- Job: hide a small floating figure under water until a fizzing tablet has dissolved, then let it out and fall shut.
- Datum: the hinge axis; distances in mm, the well in front.
- Well: 26 wide, 22 long, 12 deep, centred 12.3 in front. Its rear wall is notched 12.2 wide down to 3 below the axis, and 3.8 wide in the middle down to 7.7 below. The floor's opening is 28.4 wide.
- Hinge supports: 15.3 to each side, 2.2 wide, with room for a pin up to about 1.3 thick.
- Tablet: a disc 8 across and 4 thick, standing upright from 0.67 to 4.67 behind the axis, its top 1.7 below. It is pushed in from above with the hatch shut. Two ribs, 3.9 apart and with their tops 3 below the axis, hold its front face and remain afterwards.
- Opening behind the axis: 11.8 wide, 6.4 long.
- The figure lifts with 10 mN; at least 70 degrees of swing is needed.
- Gas must escape past it.
- Fresh water, one use, 200,000 a year.

With only 10 mN to open it, the hatch must weigh almost nothing in water and still sink. ABS is about 5 % denser than water, so this 1.2 mm plate weighs roughly 0.4 mN there.

The tablet is the lock. A tail behind the hinge has a slot of 8.4 x 4.35 mm through which the disc drops edge-on. A leg, 3 mm wide, hangs behind it with 0.15 mm of play. As the front rises the leg swings forward, so it bears on the tablet and the hatch stays shut.

The leg stands 4.8 mm behind the axis, under the bar that ends the tail's slot. Once the tablet has gone, the leg swings between the front ribs and into the notch in the well's rear wall. The bar crosses the tablet's thickness in 75 degrees and then meets the front ribs, which become the open stop.

Nine 1.2 mm holes let fine bubbles through. Surface tension holds back a pocket of gas there up to 4 x 0.072 N/m / 1.2 mm = 240 Pa, or 24 mm of water, and the well is only 12 mm deep. Such a pocket leaves by the notch in the rear wall and the tail's slot.

The plate is 28 mm wide and covers the well by 1 mm each side. The 1.2 mm pins are moulded on, and the mould parts through them.

The part in CadQuery (millimetres):

```python
"""Hatch. About its hinge."""

import math
import cadquery as cq

RIB_DRAFT = 0.6
RIB = 1.2
PLAY = 0.2
DECK_T = 1.2
HATCH_W, HATCH_FRONT, HATCH_Y, HATCH_OPEN = 28, 1.6, 25.5, 75
HATCH_PIN_L, LEG_W, LEG_DROP, LEG_PLAY = 2.2, 3, 4.2, 0.15
TABLET_T = 4
LEG_Y = (TABLET_T + LEG_PLAY - DECK_T / 2 * math.sin(math.radians(HATCH_OPEN))) / (1 - math.cos(math.radians(HATCH_OPEN)))  # the open hatch stops on the tablet's front ribs
TAIL_W = 11.4
TAIL_L = LEG_Y + RIB
TAIL_BAR = 1.5
FIZZ_HOLE_D, FIZZ_AT = 1.2, [(x, y) for x in (-7, 0, 7) for y in (-6, -12, -18)]


def tan(a):
    return math.tan(math.radians(a))


def pad(w, l, root, tip, at=(0, 0), draft=RIB_DRAFT):
    """A rib, block or pocket, w by l at the height of its root, with draft toward its tip."""
    less = abs(tip - root) * tan(draft)
    return (
        cq.Workplane("XY", origin=(*at, root))
        .rect(w, l)
        .workplane(offset=tip - root)
        .rect(w - 2 * less, l - 2 * less)
        .loft(ruled=True)
    )


plate_l = HATCH_Y - HATCH_FRONT
tail = cq.Workplane("XY").box(TAIL_W, TAIL_L, DECK_T, centered=(True, False, True))
pin = (
    cq.Workplane("XY")
    .cylinder(HATCH_W + 2 * HATCH_PIN_L, DECK_T / 2)
    .rotate((0, 0, 0), (0, 1, 0), 90)
)

# the tablet's way in, and the leg that bears on it
way_l = TABLET_T + LEG_PLAY + PLAY
way_in = (
    cq.Workplane("XY")
    .box(TAIL_W - 2 * TAIL_BAR, way_l, 2 * DECK_T)
    .translate((0, LEG_Y - way_l / 2, 0))
)
leg = pad(LEG_W, RIB, -DECK_T / 2, -LEG_DROP, (0, LEG_Y + RIB / 2))

hatch = (
    cq.Workplane("XY")
    .box(HATCH_W, plate_l, DECK_T)
    .translate((0, -plate_l / 2, 0))
    .edges("|Z and <Y")
    .fillet(2)
    .union(tail)
    .faces(">Z")
    .workplane(origin=(0, 0, 0))
    .pushPoints(FIZZ_AT)
    .hole(FIZZ_HOLE_D)
    .union(pin)
    .cut(way_in)
    .union(leg)
)

result = hatch
```
